- Joins two folding propeller blades to a drone's motor; turns at up to 4,070 rpm. 8,000 a year.
- Datum: the motor bell's flat top, on the axis. Four M4 threads on a 24 mm circle at 45°; a 15 mm shaft head stands 2.5 mm proud in the middle.
- Blades: pivots 30 mm either side of the axis. Each eye is 8 mm thick with a 0.5 mm washer on both faces; the root is 32 mm wide. They must swing at least 90° each way, then stop.
- A 3.04 mm plate closes the hub on top and holds the pivots' upper ends.
- Pivot: shoulder screw from above, 8 mm shoulder 16 long, M6 thread 11 long, with a 1.6 mm washer and a 7 mm locknut below.
- Loads: each blade pulls outward with 2.4 kN; thrust 150 N; torque up to 7.6 N m.

The height follows from the pivot screw. Plate, blade gap and wing together are 3.04 + 9 + 4.5 = 16.5 mm. The 16 mm shoulder therefore ends inside the wing, and the nut can draw the stack together. The wing's underside stands 11.5 mm above the bell, room for washer, nut and the screw's end.

I die-cast it in A380, since wings, centre ring and bosses come out in one shot. The bore is then reamed to 15 mm and centres the hub on the shaft head.

The wings are 28 mm wide. Wing and top plate share each blade's pull, so about 1.2 kN crosses (28 − 8.1) x 4.5 = 90 mm², or 13 MPa.

Four 9 mm bosses carry the M4 screws down to the bell and hold the top plate 9 mm above the wings. They also stop the blades: a 32 mm root meets one at 96°. The middle swells to 40 mm with 8 mm fillets where the wings join.

CAD program (build123d, mm):

```python
"""Hub. The bell's flat top, the brief's datum, lies at z = 44; z = 0 is 44 mm below it, on the axis."""

import math
from collections import namedtuple
from build123d import *

QUARTERS = (0, 90, 180, 270)
SIDES = (-1, 1)
DIE_DRAFT = 1.5  # on die castings
CLEAR = {3: 3.4, 4: 4.5, 5: 5.5}  # clearance holes, ISO 273 medium
PITCH = {3: 0.5, 4: 0.7, 5: 0.8, 6: 1}
PIN_D = 8
BELL_TOP = 44
SHAFT_HEAD = (15, 2.5)
HUB_PCD, HUB_RING_D, HUB_BOSS_D = 24, 22, 9
HUB_SCREWS = [(HUB_PCD / 2 * math.cos(math.radians(a + 45)), HUB_PCD / 2 * math.sin(math.radians(a + 45))) for a in QUARTERS]
PIVOT_X, WING_Z, WING_W, WING_SWELL = 30, (55.5, 60), 28, (26, 20)
PIVOT_HOLE = PIN_D + 0.1
BLADE_WASHER_T = 0.5
EYE_T = 8  # the blade's eye, which holds a 12 mm bronze bush: a blade pulls 2.4 kN at full speed, 25 MPa on the bush's seat and 19 beside it
HUB_TOP = WING_Z[1] + EYE_T + 2 * BLADE_WASHER_T
UP, DOWN = (0, 0, 1), (0, 0, -1)
STANDING = (Align.CENTER, Align.CENTER, Align.MIN)
Bore = namedtuple("Bore", "at way d depth kind", defaults=["drill"])  # kind: drill, ream, tap or blind tap


def slope(degrees):
    return math.tan(math.radians(degrees))


def toward(at, way):
    """The place whose z points along way."""
    return Location(Plane(origin=at, z_dir=way))


def post(at, way, d, length, draft=0, mode=Mode.ADD):
    """A round feature of the part being built, d across at its foot, narrowing by the draft."""
    with Locations(toward(at, way)):
        if draft:
            Cone(d / 2, d / 2 - length * slope(draft), length, align=STANDING, mode=mode)
        else:
            Cylinder(d / 2, length, align=STANDING, mode=mode)


def bores(holes):
    """Machined holes of the part being built. A blind thread has three pitches of tap drill, and its point, beyond it."""
    for hole in holes:
        post(hole.at, hole.way, hole.d, hole.depth, mode=Mode.SUBTRACT)
        if hole.kind == "blind tap":
            core, depth = hole.d - PITCH[hole.d], hole.depth + 3 * PITCH[hole.d]
            post(hole.at, hole.way, core, depth, mode=Mode.SUBTRACT)
            with Locations(toward(Vector(hole.at) + Vector(hole.way) * depth, hole.way)):
                Cone(core / 2, 0, 0.3 * core, align=STANDING, mode=Mode.SUBTRACT)


def hub_plan(z=0):
    with BuildSketch(Plane.XY.offset(z)) as sketch:
        SlotCenterToCenter(2 * PIVOT_X, WING_W)
        SlotOverall(2 * WING_SWELL[1] + 4, 2 * WING_SWELL[1])
        fillet(sketch.vertices().filter_by(lambda v: 10 < abs(v.X) < WING_SWELL[0] and abs(v.Y) < WING_W / 2 + 1), 8)
    return sketch.sketch


def hub_casting():
    low, high = WING_Z
    with BuildPart() as part:
        extrude(hub_plan(high), high - low, dir=DOWN, taper=DIE_DRAFT)
        for way, length in ((UP, HUB_TOP - high), (DOWN, high - BELL_TOP)):
            post((0, 0, high), way, HUB_RING_D, length, DIE_DRAFT)
            for x, y in HUB_SCREWS:
                post((x, y, high), way, HUB_BOSS_D, length, DIE_DRAFT)
        for x, y in HUB_SCREWS:
            post((x, y, HUB_TOP), DOWN, CLEAR[4] - 0.5, HUB_TOP - low - 1.5, DIE_DRAFT, Mode.SUBTRACT)  # cores the bosses where the wings meet them
        post((0, 0, HUB_TOP), DOWN, SHAFT_HEAD[0] - 0.6, HUB_TOP - BELL_TOP, DIE_DRAFT, Mode.SUBTRACT)
    return part.part


HUB_HOLES = [
    Bore((0, 0, HUB_TOP), DOWN, SHAFT_HEAD[0], HUB_TOP - BELL_TOP, "ream"),
    *(Bore((x, y, HUB_TOP), DOWN, CLEAR[4], HUB_TOP - BELL_TOP) for x, y in HUB_SCREWS),
    *(Bore((side * PIVOT_X, 0, WING_Z[1]), DOWN, PIVOT_HOLE, WING_Z[1] - WING_Z[0]) for side in SIDES),
]

with BuildPart() as part:
    add(hub_casting())
    bores(HUB_HOLES)

result = part.part
```
